- Makes a blower draw all its air, about 22 m³/h, through a heat sink that sheds 36 W.
- Datum: the unit's centre, x forward, y left; z = 0 at the floor's screw bosses.
- Heat sink: fins run along y from −75 to 75, between x = −25 and 19, with tips at z = 25.6. Air should enter at both ends.
- Blower: flat front face at x = −51, with a 48 mm intake centred on y = 14.5, z = 30. Its housing is round about the same centre, 72 mm across, and runs up into an outlet between y = −21.5 and 21.5.
- The floor, at z = −8, has ribs up to z = 0 along y = −19 and y = 42, and one across at x = −24, up to the heat sink's underside at z = 1.6. The space between them is open under the blower. Bosses for 2.9 mm tapping screws stand at x = −37, y = −26 and y = 49.
- Overhead: wires need the space above z = 46 from x = −28 forward. Screw heads reach down to z = 55 as far back as x = −37.
- Air at up to 35 °C; no load but its own weight.
- Fitted from above, and removable.
- 1,000 a year.

Air takes the easy way, so the fins need a lid and the blower a closed path from it. One ABS moulding, 2 mm thick, gives both, once the floor has a rib to shut the gap under the blower.

A flat cover, 45 × 150 mm, lies 0.3 mm above the fin tips. With the gap under the blower shut, nearly all the air enters at the two ends, and flows inward to an opening over the middle. A hump leads it from there to the blower. It is 59 mm wide inside and 54 high at its mouth, so it just clears the 48 mm intake. The mouth stops short of the blower, by 0.3 mm at its foot and 0.9 at its top, so no vibration passes there.

The blower's housing is round, so the mouth's lower part stays open beneath it: 59 × 38 mm less the 1,840 mm² that the housing covers, or 400 mm². The fins' seven gaps, 4.4 × 21 mm each, offer 1,300 mm² at both ends together. As the floor is drawn, about a quarter of the air skips the fins. A web on the shroud could shut it, but under the hump's roof that takes a slide in the mould. Before this is made, the floor therefore needs a 2 mm rib across the mouth, from x = −50.7 to −48.7 and from one side rib to the other. It rises to z = 6, and to z = 15 where y is below −12. Above z = 0 its ends stop 0.3 mm short of the hump's walls. With the rib's draft, a slit of about 0.5 mm remains along 70 mm of the housing's edge: 35 mm², or some 40 with the rib's ends, in place of 400.

The hump's crown stays at z = 45 under the wires and rises only behind them, to 56 at the mouth.

With that rib in place, the air itself warms by 36 / (0.0061 × 1.2 × 1,005) = 5 K; the rest of the rise depends on the fins.

Its underside is open, so it drops over the heat sink, and two ears take screws. The shape draws up and down without slides. Rounded roots keep the wall even.

The model, in CadQuery:

```python
"""Shroud. Once a floor rib shuts the gap under the blower, nearly all its air, about 22 m3/h, enters the fins at their two ends:
0.6 K/W, or 26 K at 36 W with the air's own warming.

X and Y are the brief's; the floor's screw bosses, the brief's z = 0, are at z = 333 here.
"""

import math
import cadquery as cq


def tan(degrees):
    return math.tan(math.radians(degrees))


WALL = 3
DRAFT = 1
SIDES = (1, -1)
SHOULDER_Z = 325
DECK_T = 4
TOP_DECK_Z = SHOULDER_Z - WALL - DECK_T
BOARD_T = 1.6
FOGGER_Z = TOP_DECK_Z + DECK_T
FOGGER_FLOOR = FOGGER_Z + WALL
BOSS_Z = FOGGER_FLOOR + 8
MIST_AT = (70, 0)
MIST_SINKS = [(-42, y) for y in (-57, -19, 19, 57)]
SINK_L = 150
SINK_H = 24
SINK_FINS = range(-10, -53, -6)
SHROUD_Y, SHROUD_W, SHROUD_WALL, SHROUD_GAP, SHROUD_CROWN = 11.5, 63, 2, 0.3, 378
SHROUD_EARS = [(-37, SHROUD_Y + s * (SHROUD_W / 2 + 6)) for s in SIDES]
DUCT_X = -66
BLOWER_Z = 363
BLOWER_T = 30

INTAKE_X = DUCT_X + BLOWER_T / 2
SINK_X, SINK_Z = MIST_AT[0] + MIST_SINKS[0][0], BOSS_Z + BOARD_T
FINS_FRONT, FINS_REAR = SINK_X + SINK_FINS[0] + 1, SINK_X + SINK_FINS[-1] - 1
COVER_Z = SINK_Z + SINK_H + SHROUD_GAP


def fin_cover():
    return (
        cq.Workplane("XY", origin=((FINS_FRONT + FINS_REAR + 1) / 2, 0, COVER_Z))
        .box(FINS_FRONT - FINS_REAR + 1, SINK_L, SHROUD_WALL, centered=(True, True, False))
        .edges("|Z")
        .fillet(2)
    )


def shroud_hump(inset=0):
    """From the middle of the fins, under the wires, to the blower's intake."""
    mouth_x, top, crown = INTAKE_X + SHROUD_GAP - inset, BLOWER_Z + 26 - inset, SHROUD_CROWN - inset
    front, rear = FINS_FRONT + 1 - 1.5 * inset, FINS_REAR + 2 * inset
    outline = [
        (mouth_x, BOSS_Z),
        (rear - (COVER_Z - BOSS_Z) * tan(DRAFT), BOSS_Z),
        (rear, COVER_Z),
        (front, COVER_Z),
        (front, COVER_Z + SHROUD_WALL),
        (-inset / 3, crown),
        (-30 - inset / 3, crown),
        (-43 - inset / 3, top),
        (mouth_x + 0.6, top),
    ]
    body = (
        cq.Workplane("XZ", origin=(0, SINK_L / 2, 0))
        .polyline(outline)
        .close()
        .extrude(SINK_L)
        .edges("|Y")
        .filter(lambda e: e.Center().z > crown - 1 and e.Center().x > mouth_x + 1)
        .fillet(2 * SHROUD_WALL)
    )

    # The sides narrow toward the top
    width, less = SHROUD_W - 2 * inset, (top - BOSS_Z) * tan(DRAFT)
    sides = (
        cq.Workplane("XY", origin=(0, SHROUD_Y, BOSS_Z))
        .rect(SINK_L, width)
        .workplane(offset=top - BOSS_Z)
        .rect(SINK_L - 2 * less, width - 2 * less)
        .loft(ruled=True)
    )
    body = body.intersect(sides)

    if inset:
        body = (
            body.edges()
            .filter(
                lambda e: min(e.startPoint().z, e.endPoint().z) > COVER_Z - 0.1
                and e.positionAt(0.5).z > COVER_Z + 0.1
                and abs(e.tangentAt(0.5).y) < 0.1
            )
            .fillet(inset / 2)
        )
    return body


def is_root(e):
    """An edge along X where the hump rises from an ear or from the fin cover."""
    centre = e.Center()
    return (
        any(abs(centre.z - z - SHROUD_WALL) < 0.001 for z in (BOSS_Z, COVER_Z))
        and abs(e.tangentAt(0.5).x) > 0.9
        and abs(centre.y - SHROUD_Y) < SHROUD_W / 2
    )


ears = (
    cq.Workplane("XY", origin=(0, 0, BOSS_Z))
    .pushPoints(SHROUD_EARS)
    .rect(12, 15)
    .extrude(SHROUD_WALL)
    .edges("|Z")
    .fillet(1)
    .pushPoints(SHROUD_EARS)
    .circle(3.2 / 2)
    .cutThruAll()
)

shroud = fin_cover().union(shroud_hump()).union(ears)
shroud = shroud.edges().filter(is_root).fillet(SHROUD_WALL / 2)
shroud = shroud.cut(shroud_hump(SHROUD_WALL))

result = shroud
```
